Between two neighbours on one shared axis, 9.45 mm away, a servo's train needs a compound gear that takes 10 N from an 11-tooth pinion (module 0.3, shift 0.4) and gives 35 N to a 32-tooth wheel (module 0.45, shift -0.3), both of glass-filled nylon. It turns at up to 400 rpm, greased, on a fixed 1.5 mm steel pin and stands on a tower 3.6 mm across whose top is z = 0; below z = -2.7 the tower widens to a fixed hood of 6 mm. The driving pinion's teeth lie from z = -4.4 to -2.1 above a wheel that ends at -4.4, the driven wheel's from 3.8 to 6.8, a fixed seat stops it at 7.0, and between the two levels another gear leaves a radius of 5.7 mm. Yearly need: 200,000.

The input is low and the output high, with a fixed hood in between, so the gear is a hat. Its brim is a 52-tooth wheel, its crown carries a 10-tooth pinion, and a hub inside stands on the tower. The hat's bore of 6.6 mm clears the hood by about 0.3, and its 8.8 mm outside stays well within the 5.7 mm radius.

It is moulded in glass-filled PBT, because both neighbours are filled nylon and like pairs wear. The bore is 1.53 mm and runs 6.8 mm along the pin, which keeps the gear from tilting between loads at opposite ends. The pinion is shifted by 0.3 module for a thicker root. Three pin gates in a ring keep the brim round; they sit in wells 0.3 mm deep, since the wheel below passes only 0.4 mm away.

CAD program (FreeCAD, mm):

```python
"""Second gear. Its z = 0 is the brim's underside, 4 mm below the tower's top; FLOOR_Z, TOWER_Z and the GEAR_Z heights count from the case's underside."""

import FreeCAD as App
import Part
from FreeCAD import Vector
from math import acos, cos, pi, radians, sin, tan

DRAFT = 0.5
LEAD_IN = 0.3
PRESSURE_ANGLE, BACKLASH = 20, 0.04
# Teeth: module, count, shift, addendum, flank, thinning
STAGE_2 = ((0.3, 11, 0.4, 0.8, 0.78, 0), (0.3, 52, -0.4, 1, 0.5, BACKLASH))  # gear 1 to gear 2
STAGE_3 = ((0.45, 10, 0.3, 0.9, 0.65, BACKLASH), (0.45, 32, -0.3, 0.9, 0.55, 0))  # gear 2 to gear 3
WHEEL_GAP = 0.4
PIN_D = 1.5
PIN_BOSS_D = 3.6
GEAR_BORE = PIN_D + 0.03
FLOOR_Z = 20.9
THRUST_COLLAR = 0.3
GEAR_1_FACE, GEAR_2_FACE, OUTPUT_FACE, GEAR_3_FACE = 1.2, 1.5, 5.5, 3
GEAR_1_Z = FLOOR_Z + THRUST_COLLAR
GEAR_2_Z = GEAR_1_Z + GEAR_1_FACE + WHEEL_GAP
GEAR_3_Z = GEAR_2_Z + GEAR_2_FACE + WHEEL_GAP
GEAR_3_HEIGHT = OUTPUT_FACE + WHEEL_GAP + GEAR_3_FACE
GEAR_2_HEIGHT = GEAR_3_Z + GEAR_3_HEIGHT - GEAR_2_Z
HAT_D, HAT_BORE, HAT_CROWN = 8.8, 6.6, 1.2
HAT_HEIGHT = GEAR_2_HEIGHT - GEAR_3_FACE - WHEEL_GAP
GATES = 3
GEAR_2_GATE_R = 4.6
GATE_WELL_D, GATE_WELL_DEPTH = 1.6, 0.3  # the gates' stubs stay clear of what the wheels run past
TOWER_Z = 26.8


def polar(r, angle):
    return Vector(r * cos(angle), r * sin(angle), 0)


def tangent_arc(start, end, tangent):
    """An arc from start to end that leaves start along the unit vector tangent."""
    chord = end - start
    along = chord * (1 / chord.Length)
    middle = start + (tangent + along) * (chord.Length / 2 / (1 + tangent.dot(along)))
    return Part.Arc(start, middle, end).toShape()


def ring_of(tooth, teeth, first_tooth=0):
    """One tooth's edges, patterned round into a face."""
    edges = [
        edge.rotated(Vector(0, 0, 0), Vector(0, 0, 1), first_tooth + 360 * k / teeth)
        for k in range(teeth)
        for edge in tooth
    ]
    return Part.Face(Part.Wire(edges))


def gear_outline(teeth, first_tooth):
    """Involute spur teeth; one tooth points along first_tooth (degrees)."""
    module, count, shift, addendum, flank, thinning = teeth
    pressure = radians(PRESSURE_ANGLE)
    pitch_r = module * count / 2
    base_r, tip_r = pitch_r * cos(pressure), module * (count / 2 + shift + addendum)
    foot_r = pitch_r + module * (shift - flank)
    start_r = max(base_r, foot_r)
    involute = lambda a: tan(a) - a
    at_base = (pi / 2 + 2 * shift * tan(pressure) - thinning / module) / count + involute(pressure)
    half = lambda r: at_base - involute(acos(min(base_r / r, 1)))
    radii = [start_r + (tip_r - start_r) * (k / 4) ** 1.5 for k in range(5)]
    sides = []
    for side in (-1, 1):
        points = [polar(r, side * half(r)) for r in radii]
        foot = Part.Arc(*points[:3]).toShape()
        edges = [foot, Part.Arc(*points[2:]).toShape()]
        if foot_r < base_r:
            foot = Part.LineSegment(polar(foot_r, side * at_base), points[0]).toShape()
            edges = [foot] + edges
        sides.append(edges)
    tip = Part.LineSegment(polar(tip_r, -half(tip_r)), polar(tip_r, half(tip_r))).toShape()
    inward = foot.tangentAt(foot.FirstParameter) * -1
    root = tangent_arc(polar(foot_r, half(foot_r)), polar(foot_r, 2 * pi / count - half(foot_r)), inward)
    # up one side, over the tip, down the other side and on to the next tooth
    tooth = sides[0] + [tip] + sides[1][::-1] + [root]
    return ring_of(tooth, count, first_tooth)


def pinion_outline(stage, toward):
    """A pinion with a tooth toward its wheel."""
    return gear_outline(stage[0], toward)


def wheel_outline(stage, toward):
    """A wheel with a gap toward its pinion."""
    count = stage[1][1]
    return gear_outline(stage[1], toward + 180 / count)


def tapered_disc(r, height, z=0):
    """A round boss or core from z up, narrowing by the draft."""
    return Part.makeCone(r, r - height * tan(radians(2 * DRAFT)), height, Vector(0, 0, z))


def pin_hole(d, depth):
    """What is taken out for a gear pin, from the mouth of its lead-in at z = 0."""
    hole = Part.makeCylinder(d / 2, depth)
    return hole.fuse(Part.makeCone((d + LEAD_IN) / 2, d / 2, LEAD_IN)).removeSplitter()


def gate_wells(radius):
    """What is taken out round a wheel's pin gates, from its face at z = 0."""
    return Part.makeCompound([
        Part.makeCone(GATE_WELL_D / 2, GATE_WELL_D / 2 - 0.1, GATE_WELL_DEPTH, polar(radius, 2 * pi * k / GATES))
        for k in range(GATES)
    ])


hub_z = TOWER_Z - GEAR_2_Z
gear = wheel_outline(STAGE_2, 0).extrude(Vector(0, 0, GEAR_2_FACE))
hat = tapered_disc(HAT_D / 2, HAT_HEIGHT - GEAR_2_FACE, GEAR_2_FACE)
hat = hat.makeFillet(0.8, [e for e in hat.Edges if e.CenterOfMass.z > HAT_HEIGHT - 0.01])
gear = gear.fuse(hat).removeSplitter()
gear = gear.cut(tapered_disc(HAT_BORE / 2, HAT_HEIGHT - HAT_CROWN))
boss = Part.makeCylinder(PIN_BOSS_D / 2, HAT_HEIGHT - HAT_CROWN - hub_z, Vector(0, 0, hub_z))
pinion = pinion_outline(STAGE_3, 0).extrude(Vector(0, 0, GEAR_2_HEIGHT - HAT_HEIGHT))
gear = gear.fuse(boss).fuse(pinion.translated(Vector(0, 0, HAT_HEIGHT))).removeSplitter()
gear = gear.cut(pin_hole(GEAR_BORE, GEAR_2_HEIGHT - hub_z).translated(Vector(0, 0, hub_z)))
gear = gear.cut(gate_wells(GEAR_2_GATE_R))

result = gear
Part.show(result)
```
